On every wheel axle of a combat robot, a chain sprocket shares its space with one loose piece that fills the rest and keeps the stack from shifting. Take the end face of the shaft collar as zero: the wheel hub starts at 51.8 mm, and the sprocket takes up 28 mm of that, at either end depending on the axle. The same piece must suit both cases, four a year in all. The axle is 20 mm across, and its 6 mm key, whose top lies 12.5 mm from the axis, starts 1.6 mm from the collar and runs on into the hub. The collar's end face is 28 mm in outside diameter, the sprocket's boss 56 mm and the hub's boss 46 mm. When the wheel skids sideways, about 600 N passes along the stack.

What is left of the 51.8 mm is 23.8 mm, so that is the length, and a symmetrical sleeve fits on either side of the sprocket. It carries no torque. On the small collar face, 600 N presses with about 3 MPa, which aluminium bar takes easily at a third of steel's weight.

The bore is 20.5 mm, so it slides over the axle without locating on it. The key runs out of it at one end or both, so a 6 mm keyway is broached to 12.8 mm from the axis, 0.3 mm above the key. An outside diameter of 32 mm leaves at least 2.8 mm of wall at that keyway's corners and covers the whole face of the collar. The ends are faced in the lathe, since the length sets the chain's line, and the round edges have 0.5 mm chamfers.

The part in CadQuery (millimetres):

```python
"""Axle spacer."""

import cadquery as cq

LEAD_IN = 0.5
SHAFT_D = 20
KEY = 6
KEY_TOP = 12.8
SPACER_D = 32
SPROCKET_T = 7.2
DOUBLE_L = 31
ROW_PITCH = DOUBLE_L - SPROCKET_T


def sleeve(outer, bore, length, edge=LEAD_IN):
    ring = cq.Workplane("XY").circle(outer / 2).circle(bore / 2).extrude(length)
    if edge:
        ring = ring.edges("%CIRCLE").chamfer(edge)
    return ring


def keyway(length):
    return cq.Workplane("XY").box(KEY_TOP, KEY, length, centered=(False, True, False))


spacer = sleeve(SPACER_D, SHAFT_D + 0.5, ROW_PITCH).cut(keyway(ROW_PITCH))

result = spacer
```
